A belt drive travels at 500 mm/s along a fixed belt. Fingers must be kept out between the drive's box and the belt.

Datum: mounting face, pinion axis and belt centreline; x toward the belt, y rearward, z up.

- M4 threads in the mounting face: y = -80, 0, 85 at z = -50.
- Belt surface: x = 16. Leave at most 4 mm between y = -100 and 100.
- The belt is 75 mm wide and lies on a bed at x = 20.5; between the rollers it is lifted off. Flags on the bed reach in to x = 14.5, from z = 42 up, and the drive passes them.
- The belt enters round two rollers, 60 mm diameter and 77 mm long, at y = ±56.7. They reach x = 13.9.
- A pulley with its belt reaches x = 3.4, over y = ±26 and z = -80 to -62.
- At the rear end of travel a clamp reaches in to x = 4.5, from y = 109 rearward.
- The box's rim lies at x = -10, from y = -110 to 220, bottom z = -102.
- A sensor passes above z = 63.
- Dry room; 40 a year.

The guard is an ABS plate, milled from both sides. Forty a year don't pay for a mould, and plastic does little harm if it ever brushes the belt.

Its main plate is 13 mm thick, which puts its face 3 mm from the belt on its bed. Where the rollers draw the belt in to x = 13.9, 0.9 mm is left. Two 64 x 83 mm windows let the rollers and belt through, with 2 mm beside each roller and 3 mm at its ends. A 6 mm deep pocket behind clears the pulley's belt by 2.6 mm.

The rear clamp would strike a 13 mm plate, so from y = 100 rearward the plate drops to 2.5 mm and passes the clamp with 2 mm to spare.

An 8 mm rim on the back, along both ends and the bottom, reaches to 2 mm from the box's edge and stiffens the thin tail. Three countersunk M4 screws hold the guard, with no heads toward the belt.

The bare bed beside the belt, and between the rollers, sets the plate's thickness and its top edge. A 12 mm plate that ends at z = 55.5 would leave a slot 8.5 mm wide and only 17 mm from the rollers; ISO 13857 asks 80 mm behind a slot that wide. With 13 mm and a top edge at z = 60, the slot is 7.5 mm wide and 21.5 mm deep, where 20 mm is asked. From the step at y = 100 it is 36 mm to where the rear roller comes through the face. The face passes the flags by 1.5 mm, and the top edge stays 3 mm below the sensor.

CAD program (build123d, mm):

```python
"""Nip guard."""

from functools import cache
from build123d import *

UP = (0, 0, 1)
SIDES = (-1, 1)
CLEAR = {3: 3.4, 4: 4.5, 5: 5.5, 6: 6.6, 8: 9, 10: 11, 12: 13.5, 16: 17.5}
BEARINGS = {"6002": (15, 20.4, 32, 9), "608": (8, 12.5, 22, 7)}  # bore, inner ring, outside, width
PILLAR_X = 1550
BEAM_W = 250
BEAM_SKIM = 0.5
Y_BELT_Z = -102.5
Y_BELT_W = 75
Y_BELT_T = 4.5
Y_BELT_BACK = 2
BRIDGE_ENDS = (-1380, 1405)
BOX_Y = (-110, 220)
BOX_Z = (-205, 120)
MOTOR_WEB = 8
RIM_W = 17
RIM_FROM_MOTOR = 13
Y_PINION_D = 49.1
Y_ROLLER_D = 60
Y_ROLLER_GAP = 2
Y_PINION_X = -93
Y_PLATE_T = 15
Y_PLATE_GAP = 85
GUARD_TOP, GUARD_T, GUARD_RIM, GUARD_TAIL, GUARD_SCREWS = -42.5, 13, 8, (100, 2.5), (-80, 0, 85)  # top and thickness keep the slot beside the belt under 8 wide and over 20 deep
BEAM_FACE = BEAM_W / 2
INNER_FACE = PILLAR_X - BEAM_FACE + BEAM_SKIM - BRIDGE_ENDS[1]  # the belt's bed, from the mounting face
Y_PLATE_Z = Y_BELT_Z - Y_PLATE_GAP / 2  # top of the lower plate
Y_ROLLERS = [(INNER_FACE - Y_BELT_T - Y_ROLLER_GAP - 0.1 - Y_ROLLER_D / 2 - Y_PINION_X, s * (Y_PINION_D / 2 + Y_BELT_BACK + 0.1 + Y_ROLLER_D / 2)) for s in SIDES]


def spots(way, points):
    """Places on a face that looks toward way: each has its z out of the face."""
    return [Plane(point, z_dir=way).location for point in points]


def level(z, points, way=UP):
    return spots(way, [(x, y, z) for x, y in points])


def pair(pitch):
    return [s * pitch / 2 for s in SIDES]


def polygon(points, radius=0, plane=Plane.XY):
    """A sketch through these corners, rounded to radius."""
    turn = sum(a[0] * b[1] - a[1] * b[0] for a, b in zip(points, [*points[1:], points[0]]))
    with BuildSketch(plane) as sketch:
        Polygon(*(points if turn > 0 else points[::-1]), align=None)
        if radius:
            fillet(sketch.vertices(), radius)
    return sketch.sketch


def rectangle(x0, x1, y0, y1, radius=0, plane=Plane.XY):
    return polygon([(x0, y0), (x1, y0), (x1, y1), (x0, y1)], radius, plane)


def block(x0, x1, y0, y1, z0, z1, radius=0, mode=Mode.ADD):
    extrude(rectangle(x0, x1, y0, y1, radius, Plane.XY.offset(z0)), z1 - z0, dir=UP, mode=mode)


def turned(profile, mode=Mode.ADD):
    """A profile of (diameter, z), revolved about z."""
    revolve(polygon([(d / 2, z) for d, z in profile], plane=Plane.XZ), Axis.Z, mode=mode)


@cache
def cutter(*profile):
    with BuildPart() as tool:
        turned([(0, profile[0][1]), *profile])
    return tool.part


def cut(places, *profile):
    with Locations(*places):
        add(cutter(*profile), mode=Mode.SUBTRACT)


def sink(places, d, depth):
    """Countersunk holes for ISO 10642 screws."""
    cut(places, (2.24 * d, 0), (CLEAR[d], (CLEAR[d] - 2.24 * d) / 2), (CLEAR[d], -depth), (0, -depth))


AXIS_HUB = RIM_FROM_MOTOR - MOTOR_WEB
Y_HUB = AXIS_HUB + Y_PLATE_T - BEARINGS["6002"][3]
BEARING_W = BEARINGS["6002"][3]
Y_PULLEY_END = -BEARING_W - Y_HUB - RIM_W
Y_ROLLER_L = Y_BELT_W + 2


@cache
def make_nip_guard():
    """Drawn flat: its x is the brief's y, its y is the brief's z less 102.5, and its z is the brief's x. It closes the drive box toward the beam and runs 3 from the belt, which passes its two windows; its tail clears the rear clamp."""
    (y0, y1), z0, pulley = [y - 2 * s for y, s in zip(BOX_Y, SIDES)], BOX_Z[0] + 2, Y_PLATE_Z + Y_PULLEY_END
    with BuildPart() as guard:
        block(y0, y1, z0, GUARD_TOP, -GUARD_RIM, GUARD_T, 20)
        block(y0 + GUARD_RIM, y1 - GUARD_RIM, z0 + GUARD_RIM, 0, -GUARD_RIM, 0, 12, Mode.SUBTRACT)
        block(GUARD_TAIL[0], y1, z0, GUARD_TOP, GUARD_TAIL[1], GUARD_T, mode=Mode.SUBTRACT)
        block(-38, 38, pulley - 3, pulley + RIM_W + 3, 0, 6, 5.5, Mode.SUBTRACT)
        for _, y in Y_ROLLERS:
            block(*[y + dy for dy in pair(Y_ROLLER_D + 4)], *[Y_BELT_Z + z for z in pair(Y_ROLLER_L + 6)], 0, GUARD_T, 5.5, Mode.SUBTRACT)
        sink(level(GUARD_T, [(y, Y_PLATE_Z - Y_PLATE_T / 2) for y in GUARD_SCREWS]), 4, GUARD_T)
    return guard.part


result = make_nip_guard()
```
